The modules of an underwater vehicle have end caps with a hand opening for plugging in leads. When a module lies loose on deck, spray must stay out, yet air must pass from module to module. This part covers the opening.

From the hull's axis:
- The opening is 84 mm wide and 82 mm high with 16 mm corners, centred 17 mm below the axis.
- Four M3 threads sit at the corners of that 84 x 82 mm rectangle.
- A self-adhesive breather membrane, 30 mm in diameter, is stuck to the inner side and must lie within the opening.
- A connector flange begins 33 mm above the axis. Screw heads begin 52.5 mm to each side.
- Cover and screws may rise 5 mm from the cap.
- Pressure difference: 5 kPa at most while air is pumped. No sea pressure.
- 300 a year.

With no sea pressure to hold, a flat laser-cut cover in 5052 is enough. At 2 mm thick, 5 kPa over the 84 mm span gives about 7 MPa. With low screw heads it stays under the 5 mm limit.

It laps the opening by 8 mm all round, so it is 100 x 98 mm with 10 mm corners. That is nearly all the room there is: 1 mm remains to the connector's flange and 2.5 mm to the screw heads at the sides.

The screws need no extra lap. The opening's 16 mm corners leave solid metal exactly where the threads are, and each 3.4 mm hole keeps about 5.5 mm to the cover's edge.

A 20 mm hole on the hull's axis lets air through. The 30 mm membrane has a 5 mm ring to stick to, and its top stays 9 mm below the opening's upper edge.

CAD program (FreeCAD, mm):

```python
"""Hatch."""

import FreeCAD as App
import Part
from FreeCAD import Vector

HATCH_WAY = (84, 82)
HATCH_Z = -17
HATCH_T = 2
HATCH_LAP = 8
HATCH_ROUND = 10
BREATHER_HOLE = 20
CLEAR = {3: 3.4, 4: 4.5, 5: 5.5}
HATCH_SCREWS = [(y * HATCH_WAY[0] / 2, HATCH_Z + z * HATCH_WAY[1] / 2) for y in (-1, 1) for z in (-1, 1)]


def hatch(holes):
    """Cover on a cap's joint face; its breather stops spray, but lets gas and vacuum pass along the hull."""
    width, height = [size + 2 * HATCH_LAP for size in HATCH_WAY]
    cover = Part.makeBox(width, height, HATCH_T, Vector(-width / 2, HATCH_Z - height / 2, 0))
    corners = [e for e in cover.Edges if abs(e.CenterOfMass.z - HATCH_T / 2) < 1e-6]
    cover = cover.makeFillet(HATCH_ROUND, corners)
    for d, spots in [(BREATHER_HOLE, [(0, 0)]), (CLEAR[3], HATCH_SCREWS), *holes]:
        for x, y in spots:
            cover = cover.cut(Part.makeCylinder(d / 2, HATCH_T + 2, Vector(x, y, -1)))
    return cover


def make_hatch():
    return hatch([])


result = make_hatch()
Part.show(result)
```
